A relief valve's housing is closed at its outer end by a cap, through which the pressure is set. Lengths are from the housing's end face, inward.
- Housing: end face 30.5 outside; M26x1.5 female thread to 10, then a 26.5 groove to 13.
- Adjusting screw: M12x1.5, passing out through the cap on the housing's axis. Its inner end is a piston 22.8 across in a 23 bore, with 0.1 of play a side.
- The piston's outward travel must stop at 12, on the cap.
- A thin M12 nut, 18 across flats, locks the screw against the cap's outside.
- Push from inside: spring up to 535 N, and return oil at 3 bar on the 23 bore, 125 N.
- A fitter may lean on the cap sideways with 250 N.
- The cap is fitted and removed by spanner. Dusty hall, 5 to 30 °C.
- 300 pieces a year.

The cap is lid, nut and end stop together. Its hexagon seats on the housing's end face, and from there the threaded barrel reaches exactly 12 inward. The piston's stop thus depends on one turned length, not on how hard the cap is tightened.

The M26x1.5 thread ends 3 short of the hexagon in a 23.7 neck, so the cap can screw fully home. Seven millimetres of thread engage. The whole push of 660 N shears them at about 660 / (π × 24.2 × 7 / 2) = 2.5 MPa. The seated shoulder, wider than the thread, steadies the cap when someone leans on it.

The M12x1.5 thread runs through all 18 of length, one and a half diameters, and guides the adjusting screw. Both threads are cut in one chucking, because the piston has only 0.1 of play a side.

With the motor isolated and the line let down through the served machine's valve until the gauge reads zero, the fitter slackens the lock nut and backs the screw out to its stop before he undoes the cap, and the service instructions say so. Stopping the motor is not enough, as a check valve keeps the line's pressure. Both threads have the same pitch, so with the nut off the cap can unscrew while the screw stands still. At the highest setting the spring would then throw both off with 535 N as the last thread lets go. With the screw at its stop the spring is squeezed by only 1 and pushes with about 50 N. The cap is fitted with the screw at its stop too.

Hexagon bar of 32 covers the 30.5 end face and needs no milling for the spanner. The bar is free-cutting steel, as the stresses are low, and the cap is blackened.

The part in FreeCAD (millimetres):

```python
"""Relief cap. Z counts outward from the housing's end face, so lengths inward are negative."""

import FreeCAD as App
import Part
from FreeCAD import Vector
from math import cos, radians, sin, tan

M12F, M26F = ((d, 1.5) for d in (12, 26))
HEX_FACE = 0.96
HEX_CHAMFER = 30
THREAD_CHAMFER = 1
THREAD_RELIEF_L = 3
THREAD_RELIEF_UNDER = 2.3
RELIEF_AF = 32
RELIEF_L = 84
SPRING_FITTED = 44.5
SPRING_Z = 9
PISTON_L = 10
ADJUSTER_Z = SPRING_Z + SPRING_FITTED
ADJUST_OUT = 8.5
RELIEF_CAP_T, RELIEF_CAP_L = 6, RELIEF_L - ADJUSTER_Z - PISTON_L - ADJUST_OUT


def rod(d, z0, z1):
    return Part.makeCylinder(d / 2, abs(z1 - z0), Vector(0, 0, min(z0, z1)))


def circles_at(part, z):
    """The round edges at a height."""
    return [e for e in part.Edges if isinstance(e.Curve, Part.Circle) and abs(e.Curve.Center.z - z) < 1e-3]


def hexagon(af, z0, z1):
    """A hexagon with its corners turned off."""
    face = af * HEX_FACE / 2
    height = z1 - z0
    corner = af / 2 / cos(radians(30))
    points = [Vector(corner * cos(radians(a)), corner * sin(radians(a)), z0) for a in range(0, 360, 60)]
    prism = Part.Face(Part.makePolygon(points + points[:1])).extrude(Vector(0, 0, height))
    wide = face + height / tan(radians(HEX_CHAMFER))
    for r0, r1 in ((face, wide), (wide, face)):
        prism = prism.common(Part.makeCone(r0, r1, height, Vector(0, 0, z0)))
    return prism


thread = rod(M26F[0], -RELIEF_CAP_L, -THREAD_RELIEF_L)
thread = thread.makeChamfer(THREAD_CHAMFER, circles_at(thread, -RELIEF_CAP_L))
relief = rod(M26F[0] - THREAD_RELIEF_UNDER, -THREAD_RELIEF_L, 0)
cap = thread.multiFuse([relief, hexagon(RELIEF_AF, 0, RELIEF_CAP_T)]).removeSplitter()
cap = cap.cut(rod(M12F[0], -RELIEF_CAP_L, RELIEF_CAP_T))

result = cap.removeSplitter()
Part.show(result)
```
